Needed: the fixed base flange of a robot arm, between its lowest joint and the mounting plate. 100 a year.

Joint side, centred on the arm's axis:

- output flange 140 mm across, with a centring rim 80 mm across and 4 mm high
- twelve M6 screws on a 122 mm circle, the first at 15°, put in from the plate side, with 12 mm of this part under their heads
- one 6 mm dowel on that circle at 0°

Plate side:

- four M10 screws from below on a 160 mm circle at 45°, reaching 21 mm into this part
- two 8 mm dowels on the same circle at 90° and 270°, fixed in this part

The arm is lowered through a 192 mm ring with this part on it. Leads run down the middle. The joint puts up to 600 N m on it, as tilt or as twist.

Everything here is concentric, so the part is a turned disc with drilled circles. It is 188 mm across, to pass the 192 mm ring, and 22 mm thick, so that the M10 screws find 21 mm of thread. In 6061 that is about two diameters. At 600 N m of tilt the most loaded screw pulls about 3.75 kN.

The bore is 80.2 mm. It slips over the joint's centring rim and leaves the middle free for leads.

The M6 holes are counterbored 10 mm deep from the plate side. That leaves the 12 mm under the heads and keeps them below the face that sits on the plate. Between a counterbore and the M10 thread outside it, 8.5 mm of metal remains.

The 8 mm dowel holes are a press fit, so the pins stay in the foot when the arm is lifted off. Twist loads each pin with 3.75 kN, or 75 MPa in shear.

The part in build123d (millimetres):

```python
"""Foot."""

import math
from functools import cache
from build123d import *

FOOT_H, FOOT_D, FOOT_PCD = 22, 188, 160
CLEAR = {2.5: 2.9, 3: 3.4, 4: 4.5, 5: 5.5, 6: 6.6, 8: 9, 10: 11}
HEAD = {2.5: 4.5, 3: 5.5, 4: 7, 5: 8.5, 6: 10, 8: 13, 10: 16}
PRESS = 0.02
SLIP = 0.02
PILOT = 0.2


class Joint:
    """The sizes of a joint cartridge, and the depths of its stack under the output face"""

    def __init__(self, **sizes):
        self.sizes = sizes
        vars(self).update(sizes)
        self.seal = self.gear + 5
        self.spline_end = self.flange_t + self.spline_t
        self.race_end = self.spline_end + self.race_t
        self.hat_end = self.race_end + self.hat_t
        self.spigot_top = self.race_end + 2.5
        self.seat = self.hat_end + self.plate_t
        self.stator_top = self.seat + 2
        self.stator_end = self.stator_top + self.stator_l
        self.plate_top = self.stator_end + 2
        self.plate_pilot = self.stator + 1
        self.housing_end = self.plate_top + PLATE_PILOT_L
        self.rear_bearing = self.plate_top + 2
        self.plate_end = self.rear_bearing + BEARING_W
        self.rear_clip_top = self.plate_end - CLIP_PLAY
        self.rear_clip_end = self.plate_end + self.clip_t
        self.journal_end = self.plate_end + 3
        self.brake_end = self.plate_end + self.brake_t
        self.board = self.brake_end + POST_H
        self.shaft_end = self.board - READ_GAP
        self.output_ring = self.board + BOARD_T + READ_GAP
        self.tube_end = self.board + BOARD_T + SPIDER_RISE + SPIDER_T
        self.flange_back = self.flange_t + 1.5
        self.tip = self.shaft - 3
        self.shaft_top = self.flange_back - self.tip_seal_w
        self.cam_top = self.flange_back + 1
        self.clip_top = self.cam_top + CLIP_LAND
        self.clip_end = self.clip_top + self.clip_t + CLIP_PLAY
        self.cam_end = self.spline_end + 5
        self.nose = self.cam_end + 3
        self.washer_seat = self.nose + SHAFT_SEAL_W + 2
        self.front_bearing = self.washer_seat + WAVE_GAP
        self.front_shoulder = self.front_bearing + BEARING_W
        self.race_top = self.spline_end + 1
        self.bolt_length = self.seat - self.race_top + self.grip
        self.tie_length = (self.seat - 1 - self.race_top) // 5 * 5  # the two screws that keep a cartridge together
        self.tie_top = self.seat - 1 - self.tie_length


BEARING_W = 7
POST_H = 8
BOARD_T = 1.6
READ_GAP = 1.4
WAVE_GAP = 1
SHAFT_SEAL_W = 5
CLIP_LAND = 2
CLIP_PLAY = 0.1
PLATE_PILOT_L = 5
SPIDER_RISE = 6
SPIDER_T = 4
LARGE = Joint(  # strain wave gear size 40
    tag="L", size=40, ratio=120, gear=170, outer_pcd=158, inner_pcd=122, bolt=6, bolts=12, grip=12, flex=102, spline=136, flange=140,
    flange_t=10, spline_t=17, race_t=26, hat_t=5, plate_t=8, pilot=80, pilot_h=4, dowel=6, hub_t=12, ring=144, ring_t=18, spot=12,
    motor_tag="L", shaft=35, bearing=47, shaft_bore=25, tube=23, tube_bore=20, groove=32.3, clip_t=1.5, stator=115, stator_l=39, rotor=74, motor=132,
    wall_pcd=124, small=4, keeper=12, rear_screws=6, rear_length=20, brake=100, brake_t=18, disc=60, lead=3.4, lead_r=54, slot=12,
    post_pcd=88, board_d=110, notch=8, socket_r=43.5, encoder=65, pole_pairs=64,
    rear_groove=33, tip_seal=42, tip_seal_w=4, cord=2, ring_hub=25, tube_bearing=32)
DOWN = (Align.CENTER, Align.CENTER, Align.MAX)


def polar(r, angle):
    return r * math.cos(math.radians(angle)), r * math.sin(math.radians(angle))


def circle_of(pcd, count, start=0):
    return [polar(pcd / 2, start + 360 * k / count) for k in range(count)]


def level(z, way=1):
    """A level face at z that looks up (1) or down (-1)."""
    return Plane((0, 0, z), (1, 0, 0), (0, 0, way))


def half_section(*corners):
    """The half section of a round piece about Z; a corner is (r, z) or (r, z, chamfer)."""
    points = []
    for before, corner, after in zip(corners[-1:] + corners[:-1], corners, corners[1:] + corners[:1]):
        here = Vector(corner[:2])
        points += [here + (Vector(p[:2]) - here).normalized() * corner[2] for p in (before, after)] if corner[2:] else [here]
    return Face(Wire.make_polygon([(p.X, 0, p.Y) for p in points]))


def drill(face, points, d, depth):
    with Locations(face), Locations(*points):
        Cylinder(d / 2, depth, align=DOWN, mode=Mode.SUBTRACT)


def counterbore(face, points, d, depth, sunk):
    drill(face, points, CLEAR[d], depth)
    drill(face, points, HEAD[d] + 1, sunk)


def link_bolts(j):
    return circle_of(j.inner_pcd, j.bolts, 180 / j.bolts)


def dowel_spot(j):
    return [(j.inner_pcd / 2, 0)]


def foot_bolts():
    return circle_of(FOOT_PCD, 4, 45)


def foot_dowels():
    return circle_of(FOOT_PCD, 2, 90)


@cache
def make_foot():
    """Drawn upside down: the joint side lies at z = 0, the plate side at z = FOOT_H."""
    j, bore = LARGE, (LARGE.pilot + PILOT) / 2
    with BuildPart() as foot:
        revolve(half_section((bore, 0, 0.5), (FOOT_D / 2, 0, 0.5), (FOOT_D / 2, FOOT_H, 0.5), (bore, FOOT_H, 0.5)), Axis.Z)
        counterbore(level(FOOT_H), link_bolts(j), j.bolt, FOOT_H, FOOT_H - j.hub_t)
        drill(level(FOOT_H), dowel_spot(j), j.dowel + SLIP, FOOT_H)
        drill(level(FOOT_H), foot_bolts(), 10, FOOT_H)
        drill(level(FOOT_H), foot_dowels(), 8 - PRESS, FOOT_H)
    return foot.part


result = make_foot()
```
